The wrist housing hangs on the upper arm and carries the tool drive. Datum: pivot axis, x forward, y left, z up, in mm.

The arm's tip is 120 wide, radius 57. Its shaft needs 55 mm bores in both ears, outer faces at y = ±90. The tool axis stands at x = 220. Below, at z = −165, goes the reducer: pilot 160 × 9, twelve M8 on 175, gears within radius 69. Above, at z = −120, stands the motor: flange 118 square, pilot 95 × 8, four M8 on 140, sockets sticking out left at pivot height. The gears run in oil.

A levelling rod pulls with up to 7 kN on a pin at (230, 193). Its 35 mm seat, 14 deep with M12 behind, faces right at y = −98. M8 threads: a torque post at (134, 72) underneath, and a cable clamp at (100, −58) on the left face. When the tool stands at zero, a notch 4 wide in the front of its flange lines up with a like one in the housing's foot. The tool carries 110 kg. 300 a year.

Fork, gear room and rod lug all have to hold their places to one another, so I make them one sand casting in ductile iron, machined from above, from below and from both sides.

The ears are 26 thick at the bores and start at y = ±64, which leaves 4 to the arm's tip. One cut bores both to 55, so they are in line.

Only the right cheek rises to the rod's pin, as a horn. It passes the motor's flange with 5 to spare. The left ear drops away ahead of the pivot, because the motor's sockets need that side free.

The gear room is 152 across, 7 clear of the gears all round. Above it I leave 25 of iron up to the motor's pad. The motor's M8 threads are 15 deep and end blind in it, so they can't leak. Two M10 × 1 plugs beside the motor open the room for oil, and a short cone at the motor's bore leads its O-ring in.

The model, in CadQuery:

```python
"""Wrist housing."""

from math import acos, cos, radians, sin, tan
import cadquery as cq

UP = (0, 0, 1)
DOWN = (0, 0, -1)
LEFT = (0, 1, 0)
RIGHT = (0, -1, 0)
FRONT = (1, 0, 0)
PITCH = {8: 1.25}  # ISO 261 coarse
DRAFT = 2  # degrees on castings
LEAN = tan(radians(DRAFT))


def polar(r, angle, centre=(0, 0)):
    return centre[0] + r * cos(radians(angle)), centre[1] + r * sin(radians(angle))


def circle(d, count, start=0, centre=(0, 0)):
    return [polar(d / 2, start + 360 * k / count, centre) for k in range(count)]


def level(points, z):
    return [(x, y, z) for x, y in points]


def four(x, y, centre=(0, 0)):
    return [(centre[0] + i * x, centre[1] + j * y) for i, j in ((1, 1), (-1, 1), (-1, -1), (1, -1))]


FRONT_LEVER = (230, 193)
TOOL_X = 220
ROD_BEARING_D = 35
ZERO_NOTCH = (4, 3)
WRIST_MOTOR_PILOT, WRIST_MOTOR_CIRCLE = 95, 140
CHEEK_FACE = 190
EYE_D = 94
PIN_SEAT_DEPTH = 14
EYE_HALF = 22
EYE_GAP = 4
LINK_HALF = 20
LINK_Y = -CHEEK_FACE + LINK_HALF
FRONT_ROD_Y = LINK_Y + LINK_HALF + EYE_GAP + EYE_HALF
HORN_FACE = FRONT_ROD_Y + EYE_HALF + EYE_GAP
WRIST_IN, WRIST_OUT, WRIST_FACE, WRIST_FOOT, WRIST_CEILING, WRIST_DECK, WRIST_PAD = 64, 88, 90, -165, -145, -124, -120
WRIST_RING_D, WRIST_PILOT, WRIST_ROOM, WRIST_BOSS_D, WRIST_MOTOR_PAD = 210, 160, 152, 84, (152, 124, 44)
HORN_SIDE = [(-121, 16, 56), (11, 66, 54), (72, 16, 40), (148, 26, 50), (196, 250, 36), (278, 236, 36), (246, -10, 300), (256, -84, 80), (290, -128), (270, -160), (126, -160, 20)]
EAR_SIDE = [(-121, 16, 56), (11, 66, 54), (150, -50, 80), (175, -108, 40), (280, -128), (270, -160), (126, -160, 20)]
WRIST_WEB = [(62, -108), (122, -152), (140, -130), (74, -90)]
WRIST_PANEL = [(52, -22, 8), (160, -4, 50), (192, 128, 12), (236, 128, 12), (222, -10, 200), (230, -106, 12), (116, -106, 20)]  # sunk in the horn's side
WRIST_CASE_BOLTS = circle(175, 12, 15, (TOOL_X, 0))
TORQUE_POST_AT = polar(112, 140, (TOOL_X, 0))
WRIST_CLAMP_AT = (100, WRIST_FACE, -58)
WRIST_PIN_AT = (FRONT_LEVER[0], HORN_FACE, FRONT_LEVER[1])
WRIST_EAR_BORE = 55  # wider than the seals' tracks, which pass it untouched
MOTOR_LEAD_IN = (1, 30)  # width and angle of the cone that leads the motor's O-ring in from above


def on(at, out=UP):
    """The place with its origin at at and its z along out."""
    return cq.Location(cq.Plane(at, FRONT, out))


def outline(points, plane="XY"):
    """A closed wire through corners (u, v) or (u, v, radius)."""
    if sum(a[0] * b[1] - a[1] * b[0] for a, b in zip(points, points[1:] + points[:1])) < 0:
        points = points[::-1]
    corners, stops = [cq.Vector(p[0], p[1], 0) for p in points], []
    for before, corner, after, (_, _, *radius) in zip(corners[-1:] + corners, corners, corners[1:] + corners[:1], points):
        if radius:
            a, b, r = (before - corner).normalized(), (after - corner).normalized(), radius[0]
            half = acos(a.dot(b)) / 2
            stops.append([corner + a * (r / tan(half)), corner + (a + b).normalized() * (r / sin(half) - r), corner + b * (r / tan(half))])
        else:
            stops.append([corner])
    wire = cq.Workplane(plane).moveTo(stops[0][0].x, stops[0][0].y)
    for here, there in zip(stops, stops[1:] + stops[:1]):
        if len(here) == 3:
            wire = wire.threePointArc((here[1].x, here[1].y), (here[2].x, here[2].y))
        wire = wire.lineTo(there[0].x, there[0].y)
    return wire.close()


def rounded(w, h, r, centre=(0, 0)):
    return [(x, y, r) for x, y in four(w / 2, h / 2, centre)]


def revolved(profile):
    """A body of revolution about z from its half section (r, z)."""
    return outline(profile, "XZ").revolve(360, (0, 0, 0), (0, 1, 0)).val()


def seat(d, depth):
    """An H7 bore with a lead-in."""
    r = d / 2
    return revolved([(0, 0), (r + 0.8, 0), (r, -0.8), (r, -depth), (0, -depth)])


def tap(d, depth):
    """A blind thread and the drill that goes first."""
    pilot, deep = round(d - PITCH[d], 1), depth + 3 * PITCH[d]
    return revolved([(0, 0), (d / 2, 0), (d / 2, -depth), (pilot / 2, -depth), (pilot / 2, -deep), (0, -deep - pilot / 2 / tan(radians(70)))])


def tap_through(d, depth):
    return revolved([(0, 0), (d / 2, 0), (d / 2, -depth), (0, -depth)])


def drill(body, tool, at, out):
    """Cuts like holes into the body: their mouths, and the way out of the metal."""
    for mouth in at:
        body = body.cut(tool.moved(on(mouth, out)))
    return body


def boss(at, out, d, height):
    """A drafted boss under the face at at."""
    return revolved([(0, -height), (d / 2 + LEAN * height, -height), (d / 2, 0), (0, 0)]).moved(on(at, out))


def cheek(points, y0, y1, edge):
    """A cast wall beside the arm's plane, drafted both ways from its middle, with rounded edges."""
    return (
        outline(points, "XZ")
        .extrude((y1 - y0) / 2, taper=DRAFT)
        .faces("<Y").edges().fillet(edge)
        .mirror("XZ", union=True)
        .translate((0, (y0 + y1) / 2, 0))
    )


def mound(points, z0, z1, edge=0):
    """A cast block that narrows from z0 to z1, where its edges are rounded."""
    block = outline(points).extrude(z1 - z0, taper=DRAFT)
    if edge:
        block = block.faces(">Z").edges().fillet(edge)
    return block.translate((0, 0, z0))


def wrist_room():
    return (
        cq.Workplane("XY", origin=(TOOL_X, 0, WRIST_FOOT - 10))
        .circle(WRIST_ROOM / 2).extrude(WRIST_CEILING - WRIST_FOOT + 10)
        .circle((WRIST_MOTOR_PILOT - 7) / 2).extrude(WRIST_PAD - WRIST_FOOT + 20)
    )


def wrist_housing_casting():
    r = WRIST_RING_D / 2
    height = WRIST_DECK - WRIST_FOOT
    shoulder = (
        cq.Workplane("XY", origin=(TOOL_X - r / 2, 0, WRIST_FOOT))
        .box(r - 4, 2 * WRIST_OUT - 4, height, centered=(True, True, False))
        .edges("|Z").fillet(10)
    )
    panel = outline(WRIST_PANEL, "XZ").extrude(3, taper=45).mirror("XZ").translate((0, -WRIST_OUT - 1, 0))
    return (
        cq.Workplane("XY", origin=(TOOL_X, 0, WRIST_FOOT)).circle(r).extrude(height)
        .union(shoulder)
        .union(mound(rounded(*WRIST_MOTOR_PAD, (TOOL_X, 0)), WRIST_DECK - 2, WRIST_PAD))
        .union(cheek(HORN_SIDE, -WRIST_OUT, -WRIST_IN, 5))
        .cut(panel)
        .union(cheek(EAR_SIDE, WRIST_IN, WRIST_OUT, 5))
        .union(outline(WRIST_WEB, "XZ").extrude(WRIST_IN + 8, both=True))
        .union(mound(rounded(36, 44, 8, (TOOL_X + r - 6, 0)), WRIST_FOOT + 12, WRIST_DECK - 2, 4))  # lug over the notch that shows the tool's zero
        .union(boss((0, -WRIST_FACE, 0), RIGHT, WRIST_BOSS_D, 8))
        .union(boss((0, WRIST_FACE, 0), LEFT, WRIST_BOSS_D, 8))
        .union(boss(WRIST_PIN_AT, RIGHT, EYE_D, -HORN_FACE - WRIST_IN))
        .union(boss(WRIST_CLAMP_AT, LEFT, 28, 8))
        .cut(wrist_room())
    )


part = wrist_housing_casting()

# one bore through both ears of the fork, and the lead-in at its far end
part = drill(part, seat(WRIST_EAR_BORE, 2 * WRIST_FACE), [(0, -WRIST_FACE, 0)], RIGHT)
part = drill(part, seat(WRIST_EAR_BORE, 1), [(0, WRIST_FACE, 0)], LEFT)

# the seat of the levelling rod's pin, and the thread behind it
part = drill(part, seat(ROD_BEARING_D, PIN_SEAT_DEPTH), [WRIST_PIN_AT], RIGHT)
part = drill(part, tap_through(12, -HORN_FACE - WRIST_IN - PIN_SEAT_DEPTH), [(FRONT_LEVER[0], HORN_FACE + PIN_SEAT_DEPTH, FRONT_LEVER[1])], RIGHT)
part = drill(part, tap(8, 16), [WRIST_CLAMP_AT], LEFT)

# reducer and motor
part = drill(part, seat(WRIST_PILOT, 10), [(TOOL_X, 0, WRIST_FOOT)], DOWN)
part = drill(part, seat(WRIST_MOTOR_PILOT, WRIST_PAD - WRIST_CEILING), [(TOOL_X, 0, WRIST_CEILING)], DOWN)
part = drill(part, tap(8, 18), level(WRIST_CASE_BOLTS + [TORQUE_POST_AT], WRIST_FOOT), DOWN)
part = drill(part, tap(8, 15), level(circle(WRIST_MOTOR_CIRCLE, 4, 45, (TOOL_X, 0)), WRIST_PAD), UP)  # blind: the oil room lies under them
part = drill(part, tap_through(10, WRIST_PAD - WRIST_CEILING), level(circle(136, 2, 0, (TOOL_X, 0)), WRIST_CEILING), DOWN)

r, (width, angle) = WRIST_MOTOR_PILOT / 2, MOTOR_LEAD_IN
lead_in = 2 * width / tan(radians(angle))
part = part.cut(cq.Solid.makeCone(r - width, r + width, lead_in, cq.Vector(TOOL_X, 0, WRIST_PAD - lead_in), cq.Vector(*UP)))

# the zero notch runs along x in the foot's face
notch_width, notch_depth = ZERO_NOTCH
x0, x1 = [TOOL_X + WRIST_RING_D / 2 + x for x in (-7, 4)]
part = part.cut(
    cq.Workplane("XY", origin=((x0 + x1) / 2, 0, WRIST_FOOT))
    .slot2D(x1 - x0 + notch_width, notch_width)
    .extrude(notch_depth, both=True)
)

result = part
```
